- Driven wheel body for a 195 kg floor-cleaning robot; 800 a year.
- Datum: the upright face of the wheel's bracket; distances run outward from it.
- Axle: a 1:10 cone, 19.5 mm across at 17 and 17.4 at 38, with a 5 × 5 × 18 key, then an M12 thread that ends at 50.
- A rubber tyre, 118 mm bore and 45 wide, is bonded on from 6 to 51.
- The drive's round nose, 52 mm across, reaches out to 16. Screw heads 6 high stand round it on a 70 mm circle.
- A bought push-in cap for a 44 mm bore closes the outer end over nut and washer.
- Loads: 700 N of weight, 45 N m of torque at most.
- Wet floors with detergent.

Everything that matters here is round and concentric, so I turn the wheel from aluminium bar. At 800 a year a casting would need a tool and still the same cuts at cone and rim.

The hub's cone is 22 mm long and carries the torque by friction. With 12 kN from the M12 nut and a friction of 0.15 it holds 12,000 × 0.15 × 9.15 / 0.2 = 82 N m, against 45. The broached keyway is only a reserve.

On the inside I hollow the wheel to 106 mm across, up to 18 from the bracket. That clears the nose by 2 mm and the screw heads by 12 mm, and it leaves a rim 6 mm thick under the tyre. On the outside a 44 mm counterbore takes washer, nut and cap. Shallow rings finish the outer face. Bore and rim stay free of paint, for the cone's grip and the tyre's bond.

The part in CadQuery (millimetres):

```python
"""Wheel."""

import cadquery as cq

WHEEL_W = 45
RIM_D = 118
WHEEL_Z, HUB_Z, NUT_Z = 6, 18, 40
TAPER = 10  # the nut draws the wheel onto a 1:10 cone, which carries the torque; the key only backs it up
HUB_BORE, NUT_BORE = (9.7 - (z - HUB_Z) / TAPER / 2 for z in (HUB_Z, NUT_Z))  # radii along it
AXLE_KEYS = ((-41.5, 14), (27.5, 18.4))
BIG_KEY = (5, 18, 3)
WHEEL_OUTSIDE = [(RIM_D / 2 - 1, WHEEL_Z + WHEEL_W), (RIM_D / 2 - 0.05, WHEEL_Z + WHEEL_W - 1), (RIM_D / 2 - 0.05, WHEEL_Z + 1), (RIM_D / 2 - 1, WHEEL_Z)]
WHEEL_INSIDE = [(49, WHEEL_Z + WHEEL_W), (47.5, WHEEL_Z + WHEEL_W - 1), (37, WHEEL_Z + WHEEL_W - 1), (35.5, WHEEL_Z + WHEEL_W - 2), (22.5, WHEEL_Z + WHEEL_W - 2), (22, WHEEL_Z + WHEEL_W - 2.5),  # rings on its face
                (22, NUT_Z), (NUT_BORE, NUT_Z), (HUB_BORE, HUB_Z), (51, HUB_Z), (53, HUB_Z - 2), (53, WHEEL_Z)]


def turned(outside, inside):
    """A round piece about z, from its outer and inner outlines."""
    return cq.Workplane("XZ").polyline(outside + inside[::-1]).close().revolve(360, (0, 0), (0, 1))


def key_slot(key, d, low, high):
    """The slot in a hub for that key."""
    return cq.Workplane("XY", origin=(0, 0, low)).box(d / 2 + key[0] - key[2] + 0.3, key[0], high - low, centered=(False, True, False))


wheel = turned(WHEEL_OUTSIDE, WHEEL_INSIDE).cut(key_slot(BIG_KEY, AXLE_KEYS[1][1], HUB_Z, NUT_Z))

result = wheel
```
